Wanted: the side arm that holds a pair of adult sunglasses on the ear, on the right as seen from the front. Measure from the hinge pivot: x outboard, y backward, z up.

The arm opens until it stops against the back of the front, a sphere of radius 255.6 about (-66.9, 242.8, 24.7). The front's outer edge is at x 5.6. The bought hinge half has a plate from x 1.7 to 2.5 and y -1.5 to 6.7, 4.5 high. Two arrow-headed anchors at y 4, z ±1.15 reach out to x 4.1.

The ear is at y 96. There the head's side is at x 8.1 and should be pressed with 1 to 2.5 N; the front itself yields about 6 mm per newton at that point. The open pair stands on a table at z -20.5, on its front and the arms' tips.

The arm is clear, touches skin, sweat and sunscreen, and must be cheap at 100,000 a year.

I mould the arm in clear polycarbonate round the hinge half, then anneal and polish it. The inner face lies at x 2, so the plate sinks in by 0.5 mm. The anchors take the next 1.6 mm, and 1.5 mm of cover brings the outside to x 5.6, flush with the front. That makes the arm 3.6 mm thick.

The root is 19 mm tall and cut to the front's sphere, so it stops on a full face. From there the arm tapers to a 7.5 mm shaft and sweeps inward. At the ear its inner face is near x -4, so the head spreads it by 12 mm. At 1.6 N the arm bends about 3.5 mm and the front yields 9 to 10, so the grip falls in the range.

At y 96 the shaft turns down 35° on a 50 mm radius to hook behind the ear, and runs on until the tip reaches the table. The outside is slightly crowned, the long edges are rounded 0.7 mm for the skin, and the edge walls have 1° of draft for a pull across the thickness.

CAD program (CadQuery, mm):

```python
"""Right temple."""

from math import cos, radians, sin, sqrt, tan
import cadquery as cq

DRAFT = 1
CURVE_R = 260  # base 2
TILT = 6  # lower edge toward the cheeks
FRONT_T = 4.4
EYE_Z = 18
ROOT_H, TEMPLE_T, TEMPLE_IN = 19, 3.6, 2
CROWN_R, TEMPLE_ROUND = 75, 0.7
ROOT_Y, ROOT_L, SHAFT_H = -6, 8, 7.5  # the root before its mitre, its parallel length, the shaft's height
KNEE_Y, KNEE_Z = 96, 4  # where the shaft turns down behind the ear
DROP, DROP_R = 35, 50
TIP_IN = 12
TEMPLE_ROWS = [(-10, 0, 0), (15, 0, 0.5), (40, 0.3, 2), (65, 1.6, 3), (90, 4.8, 1), (115, 9.8, -8), (140, 15.4, -24)]
PIVOT_X, PIVOT_Z = 66.9, 20.5
PIVOT_STAND = 2.7  # behind the end piece
HINGE_H = 4.5
KNUCKLE_D = 3
PLATE_X, PLATE_L, PLATE_T = 1.7, 8.2, 0.8
PLATE_Y = -KNUCKLE_D / 2  # the plate reaches as far as the knuckle, and so seals a straight pocket in the mould
ANCHOR_H = 1.5
ANCHOR_PITCH = 2.3
NECK_L, NECK_H, BARB_L, BARB_ANGLE = 0.7, 0.8, 0.9, 45
TEMPLE_TIP, TEMPLE_ANCHOR_Y = 3, 4
BURIED_ROUND = 0.3  # on every edge that the plastic closes round, against crazing
LEAN = tan(radians(DRAFT))
CENTRE = cq.Vector(0, CURVE_R * cos(radians(TILT)), EYE_Z + CURVE_R * sin(radians(TILT)))


def at_depth(x, z, depth):
    """The point at x, z that lies so deep behind the face of the front."""
    return cq.Vector(x, CENTRE.y - sqrt((CURVE_R - depth) ** 2 - x ** 2 - (z - CENTRE.z) ** 2), z)


PIVOT = at_depth(PIVOT_X, PIVOT_Z, FRONT_T) + cq.Vector(0, PIVOT_STAND, 0)


def behind(depth):
    """All that lies deeper than this behind the face."""
    return cq.Workplane(origin=CENTRE.toTuple()).sphere(CURVE_R - depth)


def rounded_polyline(path, points, radius):
    """Carry the path on from the first point to the last, with every corner between them rounded."""
    for before, corner, after in zip(points, points[1:], points[2:]):
        back, ahead = (before - corner).normalized(), (after - corner).normalized()
        reach = radius / tan(back.getAngle(ahead) / 2)
        start, end = corner + back * reach, corner + ahead * reach
        path = path.lineTo(start.x, start.y).tangentArcPoint((end.x, end.y), relative=False)
    return path.lineTo(points[-1].x, points[-1].y)


def temple_profile(less):
    """The temple seen from the side, made smaller all round by less. Its tip reaches the level of the lower rims."""
    root, half = ROOT_H / 2 - less, SHAFT_H / 2 - less
    drop = radians(DROP)
    down, across = cq.Vector(cos(drop), -sin(drop)), cq.Vector(sin(drop), cos(drop)) * half
    knee, corner = cq.Vector(KNEE_Y, KNEE_Z), cq.Vector(tan(drop / 2), 1) * half
    tip = knee + down * ((KNEE_Z + PIVOT_Z - SHAFT_H / 2 + (TEMPLE_T / 2 + TIP_IN) * LEAN) / sin(drop))
    upper = [cq.Vector(ROOT_Y, root), cq.Vector(ROOT_L, root), knee + corner, tip + across]
    lower = [tip - across, knee - corner, cq.Vector(ROOT_L, -root), cq.Vector(ROOT_Y, -root)]
    path = rounded_polyline(cq.Workplane("YZ").moveTo(ROOT_Y, root), upper, DROP_R + half)
    path = path.threePointArc(tip + down * half, tip - across)
    return rounded_polyline(path, lower, DROP_R - half).close()


def temple_body():
    """The right temple: its side profile, cut to a band that is crowned outside and sweeps inward."""
    sides = [
        temple_profile(inward * LEAN).translate((TEMPLE_IN + TEMPLE_T - inward, 0, 0)).val()
        for inward in (-1, 2 * TIP_IN)
    ]
    rows = []
    crown_drop = CROWN_R - sqrt(CROWN_R ** 2 - ROOT_H ** 2)
    for y, inward, crown in TEMPLE_ROWS:
        inside, outside = TEMPLE_IN - inward, TEMPLE_IN - inward + TEMPLE_T
        rows.append(
            cq.Workplane("XZ", origin=(0, y, 0))
            .moveTo(inside, crown - ROOT_H)
            .lineTo(outside - crown_drop, crown - ROOT_H)
            .threePointArc((outside, crown), (outside - crown_drop, crown + ROOT_H))
            .lineTo(inside, crown + ROOT_H)
            .close()
            .val()
        )
    band = cq.Workplane(obj=cq.Solid.makeLoft(rows))
    temple = cq.Workplane(obj=cq.Solid.makeLoft(sides)).intersect(band)
    # the long edges of the inner and outer faces, but not those of the root's end
    temple = (
        temple.faces().sort(lambda f: f.Area())[-2:]
        .edges().filter(lambda e: e.Center().y > ROOT_Y + 0.1)
        .fillet(TEMPLE_ROUND)
    )
    return temple.intersect(behind(FRONT_T).translate(-PIVOT))  # the root stops against the back of the front


def make_right_temple():
    return temple_body().cut(make_temple_hinge())


def anchors(tip):
    """Two posts with arrow heads, one above the other, round which the plastic closes. They point along +y."""
    barb = tip / 2 + BARB_L / tan(radians(BARB_ANGLE))
    head = (
        cq.Workplane(origin=(0, 0, -ANCHOR_H / 2))
        .polyline([(-barb, NECK_L), (barb, NECK_L), (tip / 2, NECK_L + BARB_L), (-tip / 2, NECK_L + BARB_L)])
        .close()
        .extrude(ANCHOR_H)
        .edges()
        .fillet(BURIED_ROUND)
    )
    neck = (
        cq.Workplane("XZ")
        .rect(tip - 2 * BURIED_ROUND, NECK_H)
        .extrude(-NECK_L)
        .edges("|Y")
        .fillet(BURIED_ROUND)
    )
    post = head.union(neck)
    return post.translate((0, 0, -ANCHOR_PITCH / 2)).union(post.translate((0, 0, ANCHOR_PITCH / 2)))


def make_temple_hinge():
    """The buried part of the hinge: its plate and anchors."""
    plate = (
        cq.Workplane(origin=(PLATE_X, PLATE_Y, 0))
        .box(PLATE_T, PLATE_L, HINGE_H, centered=(False, False, True))
        .edges("not <X")
        .fillet(BURIED_ROUND)
    )
    posts = (
        anchors(TEMPLE_TIP)
        .rotate((0, 0, 0), (0, 0, 1), -90)
        .translate((PLATE_X + PLATE_T, TEMPLE_ANCHOR_Y, 0))
    )
    return plate.union(posts)


result = make_right_temple()
```
